Between motor and wheel of a toy robot, two gears of one design turn on fixed 2 mm steel pins, and with two gearboxes that makes 600,000 a year. The first is driven by a 10-tooth pinion 10.5 mm away and drives the second 10.75 mm away, and the second drives a 30-tooth output gear 10.25 mm away; all are module 0.5 at 20°, with profile shifts of +0.3 on small gears and -0.3 on large ones, and the whole train reduces 25.4 times. From the boss under each gear, the driver's teeth reach to at least 2.8 mm, the driven gear's lie from 3.0 to 5.4 mm in one place and 3.2 to 5.6 mm in the other, and an upper boss stands at 5.8 mm; the last mesh carries 8 N at its peak.

The centre distances settle the teeth. With the 10-tooth pinion, 10.5 mm needs a wheel of 32; with the 30-tooth gear, 10.25 mm needs a pinion of 11; and 11 with 32 gives 10.75 mm. So one mould serves both places.

The part is 5.4 mm long, which leaves 0.4 mm of end play between the bosses. The large row is 2.4 mm wide and the small one 3 mm, so all but a few tenths of the driven gear's face stays in mesh, even at the ends of the play.

The small teeth are the weakest. At 8 N, with a form factor of 0.28, they see 8 / (2.4 × 0.5 × 0.28) = 24 MPa, which acetal takes for short peaks. It also runs well on steel, in a 2.12 mm bore.

A ring 0.8 mm deep in the large face thins the web to 1.6 mm, so that it cools more evenly in the mould.

The model, in build123d:

```python
"""Cluster gear."""

from math import acos, cos, pi, radians, sin, tan
from build123d import *

DRAFT = 0.6
MODULE, BACKLASH, SHIFT = 0.5, 0.1, 0.3
CLUSTER_TEETH = 32
CLUSTER_PINION_TEETH = 11
FACE_W = 2.4
CLUSTER_L = 5.4
PIN_D = 2


def rounds(d, spots=((0, 0),)):
    with BuildSketch() as s:
        with Locations(*spots):
            Circle(d / 2)
    return s.sketch


def rooted(prism, floor, radius):
    """The prism with a fillet all round the foot on which it stands."""
    with BuildPart(floor, mode=Mode.PRIVATE) as p:
        Box(400, 400, 1, align=(Align.CENTER, Align.CENTER, Align.MAX))
        add(prism.moved(floor.location.inverse()))
        fillet(p.faces().filter_by(floor).sort_by(Axis(floor.origin, floor.z_dir))[1].inner_wires().edges(), radius)
        split(bisect_by=floor)
    return p.part.solid()


def pad(sketch, start, end, draft=DRAFT, on=Plane.XY, mode=Mode.ADD, root_r=0, end_r=0):
    """Extrudes the sketch from one level of a plane to another, narrowing by the draft; its root and its end may be rounded."""
    root = Plane(origin=on.offset(start).origin, z_dir=on.z_dir * (end - start))
    prisms = [Solid.extrude(face, on.z_dir * (end - start)) for face in (on.offset(start).location * sketch).faces()]
    if draft:
        prisms = [p.draft([f for f in p.faces() if abs(f.normal_at().dot(on.z_dir)) < 0.5], root, draft) for p in prisms]
    if end_r:
        prisms = [p.fillet(end_r, p.faces().sort_by(Axis(root.origin, root.z_dir))[-1].edges()) for p in prisms]
    if root_r:
        prisms = [rooted(p, root, root_r) for p in prisms]
    return add(prisms, mode=mode)


def pocket(sketch, start, end, draft=DRAFT, on=Plane.XY, root_r=0, end_r=0):
    return pad(sketch, start, end, draft, on, Mode.SUBTRACT, root_r, end_r)


def bore(d, spots, start, end, on=Plane.XY):
    """Straight holes, formed by core pins."""
    return pocket(rounds(d, spots), start, end, 0, on)


def lead_in(d, spots, level, way, on=Plane.XY, size=0.3):
    """A chamfer at the mouth of holes that run from level in that way."""
    return pocket(rounds(d + 2 * size, spots), level, level + way * (size + 0.1), 45, on)


def turned(points, mode=Mode.ADD):
    """Revolves a half section of (radius, height) points about Z."""
    with BuildSketch(Plane.XZ) as s:
        Polygon(*points, align=None)
    return revolve(s.sketch, Axis.Z, mode=mode)


def teeth(count, shift):
    """A 20 degree involute spur gear, one tooth on +X."""
    pitch = MODULE * count / 2
    base, tip, root = pitch * cos(radians(20)), pitch + MODULE * (1 + shift), pitch - MODULE * (1.25 - shift)
    involute = lambda r: tan(acos(base / r)) - acos(base / r)
    half = lambda r: (MODULE * (pi / 2 + 2 * shift * tan(radians(20))) - BACKLASH / 2) / (2 * pitch) + involute(pitch) - involute(max(r, base))
    at = lambda r, a: (r * cos(a), r * sin(a))
    with BuildSketch() as s:
        with BuildLine():
            for k in range(count):
                a, step = 2 * pi * k / count, 2 * pi / count
                for side in (-1, 1):
                    ThreePointArc(*[at(r, a + side * half(r)) for r in (root, pitch + shift * MODULE / 2, tip)])
                Line(at(tip, a - half(tip)), at(tip, a + half(tip)))
                Line(at(root, a + half(root)), at(root, a + step - half(root)))
        make_face()
    return s.sketch


with BuildPart() as p:
    pad(teeth(CLUSTER_TEETH, -SHIFT), 0, FACE_W, 0)
    pad(teeth(CLUSTER_PINION_TEETH, SHIFT), FACE_W, CLUSTER_L, 0)
    turned([(2.4, 0), (6, 0), (5.8, 0.8), (2.6, 0.8)], Mode.SUBTRACT)
    bore(PIN_D + 0.12, [(0, 0)], 0, CLUSTER_L)
    lead_in(PIN_D + 0.12, [(0, 0)], 0, 1)

result = p.part
```
